An oven's electrical bay is reached and cooled through an opening in the cabinet's left wall. This cover closes it. Positions are (back from the cabinet's front, up from the bench), in mm.

- Opening: 390 wide, 480 high, centred at (235, 340), in a flat 1 mm wall that runs from 0 to 470 and from 70 to 623.
- Behind it are mains parts, among them a relay's heat sink, 110 wide and 120 high, at (100, 222), and a 40 W fan motor at (211, 430). Air must pass by natural draught.
- No finger may reach live parts, and drips from above must stay out.
- A 6 mm reset button at (211, 170) ends 3 mm outside the wall's outer face and must be pressed with the cover on.
- The cover may project 10 mm.
- It needs an M4 earth connection.
- Service staff remove it with a screwdriver. Its six 3.5 mm tapping screws enter 2.7 mm holes in the wall, at 31 and 439 back and 120, 340 and 560 up.
- A cable-tie mount, 19 mm square, is glued to the wall's inner face at (21, 340).
- 1,000 a year.

Cooling without access to live parts calls for louvres, and louvres call for the turret punch. One forming tool makes all 48 in 1 mm DC01, which is then powder-coated.

They stand in two fields. The lower one faces the heat sink and the upper one the motor, so air can enter low and leave high. Each louvre is 60 mm long, projects 5 mm and opens downward, so drips run over it. The mouth is 4 mm high, which stops a 12 mm test finger. At about 216 mm² each, they give some 10,400 mm² in all. A pitch of 20 mm leaves 10 mm of flat sheet between rows.

The plate is 426 × 516 mm and laps the opening by 18 mm all round. Six 4 mm screw holes lie 9 mm outside the opening's side edges, in the middle of that lap. With the cable-tie mount at (21, 340), the screw at (31, 340) would run 1.25 mm into its edge. The cabinet's designer is therefore asked to glue the mount 3 mm further forward, at (18, 340), which leaves 1.75 mm between them.

A 9 mm hole gives the reset button 1.5 mm of play. The button stands 2 mm proud of the cover. A 4 mm hole takes a clinched earth stud.

The model, in CadQuery:

```python
"""Side cover. The origin is the middle of the opening, on the wall's outer face; x runs towards the oven's front, y up and z outward."""

import cadquery as cq

T = 1
CLEAR = 4
HATCH_Y, HATCH_Z, HATCH_W, HATCH_H, HATCH_LAP = 235, 340, 390, 480, 18
LOUVRE_L, LOUVRE_W, LOUVRE_H = 60, 10, 5
LOUVRES = [(u, v + 20 * k) for u in (-135, -45, 45, 135) for v in (-145, 80) for k in range(6)]
AIR_Y = 211
LIMITER_Z = 170

hood = (
    cq.Workplane("YZ")
    .polyline([(-LOUVRE_W / 2, 0), (LOUVRE_W / 2, 0), (-LOUVRE_W / 2, LOUVRE_H)])
    .close()
    .extrude(LOUVRE_L / 2, both=True)
    .intersect(
        cq.Workplane("XZ")
        .polyline([
            (-LOUVRE_L / 2, 0),
            (LOUVRE_L / 2, 0),
            (LOUVRE_L / 2 - LOUVRE_H, LOUVRE_H),
            (-LOUVRE_L / 2 + LOUVRE_H, LOUVRE_H),
        ])
        .close()
        .extrude(LOUVRE_W, both=True)
    )
)
hoods = cq.Workplane("XY").pushPoints(LOUVRES).eachpoint(lambda loc: hood.val().moved(loc))

cover = (
    cq.Workplane("XY")
    .box(HATCH_W + 2 * HATCH_LAP, HATCH_H + 2 * HATCH_LAP, T, centered=(True, True, False))
    .faces(">Z")
    .workplane(origin=(0, 0, T))
    .rarray(HATCH_W + HATCH_LAP, 220, 2, 3)
    .hole(CLEAR)
    .pushPoints([(HATCH_Y - 70, 150 - HATCH_Z)])
    .hole(4)
    .pushPoints([(HATCH_Y - AIR_Y, LIMITER_Z - HATCH_Z)])
    .hole(9)  # for the reset button
    .union(hoods.translate((0, 0, T)))
    .cut(hoods)
)

result = cover
```
